What goes between a battery and the hull it stands on? The pack weighs 2.1 kg and has a plastic case, 74 × 100 mm at its foot, whose lower edges are bevelled by 4 mm. Upright guides hold it sideways, and a hand-tightened strap pulls it down onto the painted aluminium floor.

The robot climbs stairs, so reckon with bumps of 3 g. The pack must not rattle or wear through the paint, and the strap needs something springy to pull against. Packs are swapped in the field, and whatever you design must stay behind in the hull when one is lifted out. It may get damp. The guides are set for a pack that stands 2 mm above the floor. Two packs a robot: 60 a year.

A springy layer that stays in the hull calls for a pad of soft closed-cell EPDM sponge, glued to the floor. EPDM stands damp and ageing, and closed cells don't soak up water. It is cut by laser from 3 mm sheet, which the strap squeezes to 2 mm, the height that the guides are set for.

The pack's bevels leave a flat foot of 66 × 92 mm. The pad is 60 × 86 mm, so it lies 3 mm inside that on every side, and the pack doesn't catch its edge on the way in or out.

A 3 g bump presses with 2.1 × 9.81 × 3 = 62 N. Over 60 × 86 mm that is 0.012 MPa. The strap must press harder than that, and on something that gives. A 2 mm sheet of solid EPDM would save the paint, but it isn't a spring: if the strap presses with 155 N, or 0.03 MPa, rubber of about 4 MPa gives 0.03 / 4 × 2 = 0.015 mm at most. About the same pull squeezes the 3 mm sponge by 1 mm. The sponge then pushes back with 155 / 62 = 2.5 times the force of the bump, so the strap stays taut and the pack doesn't rattle. The corners are rounded to 2 mm.

CAD program (CadQuery, mm):

```python
"""Battery pad."""

import cadquery as cq

BATTERY_SIZE = (74, 100, 165)  # 7 x 3 cells of size 21700
BATTERY_PAD = 2

length = BATTERY_SIZE[0] - 14
width = BATTERY_SIZE[1] - 14
thickness = BATTERY_PAD + 1  # the sponge's free height; the strap squeezes it by 1 mm

result = (
    cq.Workplane("XY")
    .box(length, width, thickness, centered=(True, True, False))
    .edges("|Z")
    .fillet(2)
)
```
